- Liquid housing of an air-driven double-bellows pump; 300 a year. Datum: underside centre; x right, y back, z up.
- Bellows: 144 mm, stroke 16 mm, axis z 110. Their 170 mm flanges, with 2.5 mm tongues, seat at x ±81.
- Heads: M180x3, stopping at x ±38. Each pulls 10.1 kN at 5 bar; proof 7.5 bar.
- Rod bush: M38x1.5, 46 mm flange, inside x ±21.
- Each chamber: ball valves with a 25 mm seat at z 48 and a 33.6 mm seat at z 152, loaded from above.
- Valve plugs and front adapters: M36x2, with 2.4 mm ring grooves. Suction z 28, discharge z 168.
- Back: air valve on M6 screws at x 22, z 65 and x −22, z 155.
- Plate: M8 screws at x ±25, y ±55, 24 mm deep.
- Acids, bases, pure water, 5 to 100 °C. No metal, no wetted rubber. Rinse water must cross each chamber.

Hot acids and bases touch most of this part, so it is PTFE. PTFE cannot be injection moulded; I mill and bore a sintered billet, with every passage drilled straight from outside.

A 42 mm centre wall separates two 146 mm chambers, which clear the bellows by 1 mm all round. Both valve bores stand in this wall, at y 46 and −38. They step down from 34 to 25 mm, so all valve parts go in from above. Where they are 34 mm wide, 4 mm is left towards each chamber. Ports at z 68 and z 138 make rinse water cross the chamber.

The neck behind each head thread has 7,370 mm². At 7.5 bar the head pulls 15.1 kN, which gives 2.0 MPa.

PTFE creeps, so the joints do not rely on screw tension. The flange tongues press into 2.4 mm grooves, and 2.5 mm tongues enter the plugs and adapters; their flanks seal.

The 70 mm width leaves 10 mm outside the M8 centres.

The part in CadQuery (millimetres):

```python
"""Body."""

from math import copysign
import cadquery as cq


class Thread:
    def __init__(self, d, pitch):
        self.d = d
        self.pitch = pitch


M6 = Thread(6, 1)
M8 = Thread(8, 1.25)
M36 = Thread(36, 2)
M38 = Thread(38, 1.5)
M180 = Thread(180, 3)
PLAY, EDGE = 0.3, 0.5
TONGUE_W, TONGUE_H, TONGUE_EDGE, GROOVE_W = 2.5, 3, 0.3, 2.4
TONGUE_D = 43.5  # under the plugs and adapters
BODY_W, BODY_L, BODY_H, BODY_EDGE = 70, 182, 214, 1.5
INLET_Z, AXIS_Z, OUTLET_Z = 28, 110, 168
CHECK_Y = 46, -38  # the rear bore serves the right chamber, the front one the left
WALL_X, CHAMBER_D = 21, 146
THREAD_X, PILOT_D, NECK_W, NECK_R = 59.5, 176.8, 4.5, 2  # the bosses, which the heads screw on and back to their ends
GALLERY_D, RISER_D = 17, 16
PORT_D, PORT_Z = 20, (68, 138)  # a chamber fills low, beside its inlet ball, and empties under its outlet ball
CHECK_D, POCKET_L = 30.5, 10  # a check bore, and the pockets at its steps
LOWER_D, LOWER_Z, UPPER_D, UPPER_Z = 25, 48, 33.6, 152
MOUNT_X, MOUNT_Y, MOUNT_DEPTH = 50, 110, 24  # four M8 bench screws
GALLERY_L = BODY_L / 2 + CHECK_Y[0] + GALLERY_D / 2
HEAD_D, RIM_X, HEAD_X = 204, 38, 102
STROKE = 16
RIM_T = 9.7
FLANGE_D = 170
FOLDS = 7
LEAF = 1.3
GAP = 1.5
INNER_GAP = 2.2
FOLD = 2 * LEAF + GAP + INNER_GAP
PISTON_X = WALL_X + STROKE / 2
FOLDS_Z = RIM_T + (FOLDS - 1) * FOLD + GAP
FLANGE_Z = FOLDS_Z + TONGUE_H
BOSS_X = PISTON_X + FLANGE_Z
BUSH_D = 39
BUSH_THREAD_X = -3
BUSH_FLANGE_D = 46
BUSH_SEAT_X = 12
PLUG_D = 50
PLUG_EDGE = 0.7
PLUG_T = 9
PLUG_STUD = 18
SPIGOT_D = 48
VALVE_T = 50
SCREW_X = 22
SCREW_Z = 45
SINK = 7
SCREW_L = 60
SIDES = 1, -1
CHECKS = [(0, y) for y in CHECK_Y]
LIQUID_PORTS = [(0, z) for z in (OUTLET_Z, INLET_Z)]
MOUNTS = [(sy * MOUNT_Y / 2, sx * MOUNT_X / 2) for sx in SIDES for sy in SIDES]
VALVE_MOUNTS = [(-s * SCREW_Z, s * SCREW_X) for s in SIDES]
SCREW_DEPTH = SCREW_L - VALVE_T + SINK

# the faces that are drilled, each looking out of the body
TOP = cq.Workplane("XY", origin=(0, 0, BODY_H))
PLUG_SEAT = cq.Workplane("XY", origin=(0, 0, BODY_H - PLUG_T))
FRONT = cq.Workplane("XZ", origin=(0, -BODY_L / 2, 0))
ADAPTER_SEAT = cq.Workplane("XZ", origin=(0, -BODY_L / 2 + TONGUE_H, 0))
BACK = cq.Workplane("ZX", origin=(0, BODY_L / 2, AXIS_Z))
BOTTOM = cq.Workplane("YX")


def core(thread):
    """The tap drill."""
    return round(thread.d - thread.pitch, 1)


def relief(thread):
    """Width and depth of the groove in which an outside thread ends."""
    return min(round(2 * thread.pitch), NECK_W), round(0.8 * thread.pitch, 1)


def depths(thread, length):
    """How deep a hole is tapped and drilled for a stud of that length."""
    spare = round(1.5 * thread.pitch + 0.1, 1)
    return length + spare, length + 2 * spare


def drum(d, z0, z1, edge=EDGE):
    """Outline of a cylinder whose edge at z1 is broken."""
    return [(d / 2, z0), (d / 2, z1 - copysign(edge, z1 - z0)), (d / 2 - edge, z1)]


def mirrored(half):
    return [(r, -z) for r, z in half[::-1]] + half


def section(outline):
    """The half section between an outline and the axis, to be revolved."""
    return [(0, outline[0][1]), *outline, (0, outline[-1][1])]


def tongue(d):
    """Outline of a ring-shaped tongue of outside diameter d."""
    r1, r0, top = d / 2, d / 2 - TONGUE_W, TONGUE_H - TONGUE_EDGE
    return [(r1, 0), (r1, top), (r1 - TONGUE_EDGE, TONGUE_H), (r0 + TONGUE_EDGE, TONGUE_H), (r0, top), (r0, 0)]


def groove(d):
    """Outline of the groove that goes over that tongue."""
    r0 = d / 2 - (TONGUE_W + GROOVE_W) / 2
    return [(r0 + GROOVE_W, 0), (r0 + GROOVE_W, TONGUE_H + PLAY), (r0, TONGUE_H + PLAY), (r0, 0)]


def hoop(outline):
    return cq.Workplane("XZ").polyline(outline).close().revolve(360, (0, 0, 0), (0, 1, 0))


def across(outline):
    """A hoop about the axis of the chambers."""
    return hoop(outline).rotate((0, 0, 0), (0, 1, 0), 90).translate((0, 0, AXIS_Z))


def drill(part, face, points, d, depth):
    return part.copyWorkplane(face).pushPoints(points).hole(d, depth)


def tap(part, face, points, thread, length):
    tapped, drilled = depths(thread, length)
    part = drill(part, face, points, core(thread), drilled)
    return drill(part, face, points, thread.d, tapped)


BOSS = [(HEAD_D / 2, BODY_W / 2), (HEAD_D / 2, RIM_X), *drum(M180.d, RIM_X, THREAD_X, (M180.d - PILOT_D) / 2),
        *drum(PILOT_D, THREAD_X, BOSS_X)[1:]]
CHAMBER = [(CHAMBER_D / 2, WALL_X), (CHAMBER_D / 2, BOSS_X)]
BUSH_ROOM = [(BUSH_D / 2, BUSH_THREAD_X - 1), (BUSH_D / 2, BUSH_SEAT_X),
             ((BUSH_FLANGE_D + PLAY) / 2, BUSH_SEAT_X), ((BUSH_FLANGE_D + PLAY) / 2, WALL_X)]

body = (
    cq.Workplane("XY")
    .box(BODY_W, BODY_L, BODY_H, centered=(True, True, False))
    .faces(">Z").edges().fillet(BODY_EDGE)
    .union(across(section(mirrored(BOSS))))
    .intersect(cq.Workplane("XY").box(2 * HEAD_X, BODY_L, BODY_H, centered=(True, True, False)))
)

# the threads end in round-cornered reliefs
width, depth = relief(M180)
necks = (
    cq.Sketch()
    .push([(s * (RIM_X + width / 2), M180.d / 2 - depth + width / 2) for s in SIDES])
    .rect(width, width)
    .reset()
    .vertices()
    .fillet(NECK_R)
)
body = body.cut(
    cq.Workplane("XY", origin=(0, 0, AXIS_Z)).placeSketch(necks).revolve(360, (0, 0, 0), (1, 0, 0))
)
for room in (mirrored([(M38.d / 2, WALL_X), *CHAMBER]), BUSH_ROOM):
    body = body.cut(across(section(room)))

body = body.copyWorkplane(TOP).pushPoints(CHECKS).cskHole(PLUG_D, PLUG_D + 2 * PLUG_EDGE, 90, PLUG_T)
for d, z in (
    (core(M36), UPPER_Z + POCKET_L),
    (UPPER_D, UPPER_Z),
    (CHECK_D, LOWER_Z + POCKET_L),
    (LOWER_D, LOWER_Z),
    (RISER_D, INLET_Z),
):
    body = drill(body, TOP, CHECKS, d, BODY_H - z)

for y, side in zip(CHECK_Y, SIDES):
    ports = cq.Workplane("YZ").pushPoints([(y, z) for z in PORT_Z]).circle(PORT_D / 2).extrude(side * WALL_X)
    body = body.cut(ports)

body = drill(body, FRONT, LIQUID_PORTS, GALLERY_D, GALLERY_L)
body = drill(body, FRONT, LIQUID_PORTS, SPIGOT_D, TONGUE_H)

body = tap(body, ADAPTER_SEAT, LIQUID_PORTS, M36, PLUG_STUD)
body = tap(body, PLUG_SEAT, CHECKS, M36, PLUG_STUD)
ring = hoop(tongue(TONGUE_D))
for x, z in LIQUID_PORTS:
    body = body.union(ring.rotate((0, 0, 0), (1, 0, 0), 90).translate((x, -BODY_L / 2 + TONGUE_H, z)))
for x, y in CHECKS:
    body = body.union(ring.translate((x, y, BODY_H - PLUG_T)))

for side in SIDES:
    body = body.cut(across([(r, side * (BOSS_X - z)) for r, z in groove(FLANGE_D)]))

body = tap(body, BACK, VALVE_MOUNTS, M6, SCREW_DEPTH)
body = tap(body, BOTTOM, MOUNTS, M8, MOUNT_DEPTH)

result = body
```
